- Seals three wires where they leave a servo's case, and passes a pull on them into the wall.
- Datum: z from the case bottom, x from its middle.
- Notch in the end wall, open downward: 6.2 mm wide at z 3.2, sides leaning in by 3°, top at z 6.6. The wall runs from x 18.95 to 20.12. A cover closes the notch at z 3.2.
- The cover's 0.7 mm sealing ring passes inside the wall and needs a seat out to x 19.3, up to z 4.1.
- The cover's lip, inside the ring, reaches out to x 18.8 and up to z 4.7.
- The room behind the wall is eight-sided: its end is flat to 3.6 mm each side of the middle, then turns in by 45°, with the corner rounded to 1.95 mm.
- Wires: 1.3 mm, at z 5.45, pitch 1.8.
- The servo is tipped through a tight opening, so nothing outside may pass x 22.5 or z 7.
- Rain, mud and model fuel. 300,000 a year.

Nitrile stands water, oil and petrol, and one pressed moulding can fill the notch and guide the wires. The nitromethane in glow fuel swells it, so it takes splashes that are wiped off, but no soaking. The body is 0.2 mm oversize on each side of the notch, and as much above and below, so closing the cover squeezes it tight. A step on its inner side continues the seat of the cover's ring.

One hole for all three wires would leak between them. Each has its own, 1.1 mm for a 1.3 mm wire, and is glued in. Over 3.5 mm of length that gives 3 × π × 1.3 × 3.5 = 43 mm² of bond. A pull then goes through the 0.8 mm inner flange into the wall. The flange, not the glue, sets the limit: it joins the body over only about 5 mm², above and beside the wires. At 2 MPa in the rubber that passes 5 × 2 = 10 N, a light tug; against harder pulls the lead must be tied down in the car.

An outer flange covers the gap from outside, and a short nose eases the wires' bend. The nose ends at x 22.4 and the flange at z 6.8, inside the room for tipping.

The model, in CadQuery:

```python
"""Grommet."""

from math import pi, radians, tan
import cadquery as cq

LENGTH, HEIGHT = 40.6, 36.0
LOW_SEAM, HIGH_SEAM = 3.2, 24.0
SHUT_OFF = 3
SIDE_DRAFT = 0.5
TAPER = (HIGH_SEAM - LOW_SEAM) * tan(radians(SIDE_DRAFT))
COVER_LENGTH = LENGTH - 2 * TAPER
ROOM_X = 10.15
ROOM = 8.8
LIP_IN = 7.85
SEAL_SEAT = 9.15
COVER_LIP_H = 1.5
SEAL_SEAT_H = 0.9
BOARD_Z = LOW_SEAM + COVER_LIP_H
LEAD_PITCH = 1.8
CORE_D = 1.3
LEAD_Z = 5.45
LEAD_GRIP = 0.2
GROMMET_WIDTH, NOTCH_TOP_Z, GROMMET_FLANGE, GROMMET_SQUEEZE, GROMMET_END_X = 6.2, 6.6, 0.8, 0.2, 22.4
NOSE_SIZE, NOSE_R, NOSE_LEAN, FLANGE_R = (6.6, 2.6), 1.0, 4, 0.5


def octagon(side):
    """The room, with all eight sides this far from x = +-ROOM_X."""
    half = side * tan(pi / 8)
    quarter = [(ROOM_X + side, half), (ROOM_X + half, side)]
    upper = quarter + [(-x, y) for x, y in reversed(quarter)]
    outline = upper + [(x, -y) for x, y in reversed(upper)]
    return cq.Workplane("XY").polyline(outline).close().extrude(HEIGHT).edges("|Z").fillet(side - LIP_IN + 1.0)


def lead_passage(x):
    """A hole of its own for each core of the lead, from x; the holes are undersize, to seal all round."""
    return (
        cq.Workplane("YZ", origin=(x, 0, LEAD_Z))
        .pushPoints([(k * LEAD_PITCH, 0) for k in (1, 0, -1)])
        .circle((CORE_D - LEAD_GRIP) / 2)
        .extrude(GROMMET_END_X)
    )


# Fills the notch in the end wall, and gives the lower seal its seat there
# The parted cores are bonded in with instant glue (43 mm2, 80 N), so that a pull goes by the inner flange, which passes some 10 N, into the wall
inner, outer = ROOM_X + ROOM - 0.05, COVER_LENGTH / 2 + 0.05
low, high, wide = LOW_SEAM - GROMMET_SQUEEZE, NOTCH_TOP_Z + GROMMET_SQUEEZE, GROMMET_WIDTH + 2 * GROMMET_FLANGE

# Inner flange, which follows the room's wall and arches over the cores
arch = (
    cq.Workplane("XY", origin=(inner - GROMMET_FLANGE, 0, BOARD_Z + 0.1))
    .box(GROMMET_FLANGE, 2 * LEAD_PITCH + CORE_D, 2 * CORE_D, centered=(False, True, True))
    .edges("|X")
    .fillet(FLANGE_R)
)
inner_flange = (
    cq.Workplane("XY", origin=(inner - GROMMET_FLANGE, 0, BOARD_Z + 0.1))
    .box(GROMMET_FLANGE, wide, high + GROMMET_FLANGE - BOARD_Z, centered=(False, True, False))
    .edges("|X")
    .fillet(FLANGE_R)
    .cut(arch)
    .intersect(octagon(inner - ROOM_X))
)

# Body
foot = GROMMET_WIDTH / 2 + GROMMET_SQUEEZE
top = foot - (high - low) * tan(radians(SHUT_OFF))
body = (
    cq.Workplane("YZ", origin=(inner, 0, 0))
    .polyline([(-foot, low), (foot, low), (top, high), (-top, high)])
    .close()
    .extrude(outer - inner)
)
seal_seat = cq.Workplane("XY", origin=(ROOM_X + SEAL_SEAT - 1, 0, LOW_SEAM + SEAL_SEAT_H - 1)).box(2, wide, 2)

# Outer flange, beside the notch, and nose
outer_flange = (
    cq.Workplane("XY", origin=(outer, 0, low))
    .box(GROMMET_FLANGE, wide, high - low, centered=(False, True, False))
    .edges("|X")
    .fillet(FLANGE_R)
)
nose = (
    cq.Workplane("YZ", origin=(outer + GROMMET_FLANGE, 0, LEAD_Z))
    .placeSketch(cq.Sketch().rect(*NOSE_SIZE).vertices().fillet(NOSE_R))
    .extrude(GROMMET_END_X - outer - GROMMET_FLANGE, taper=NOSE_LEAN)
)

result = (
    inner_flange.union(body)
    .cut(seal_seat)
    .union(outer_flange)
    .union(nose)
    .cut(lead_passage(inner))
)
```
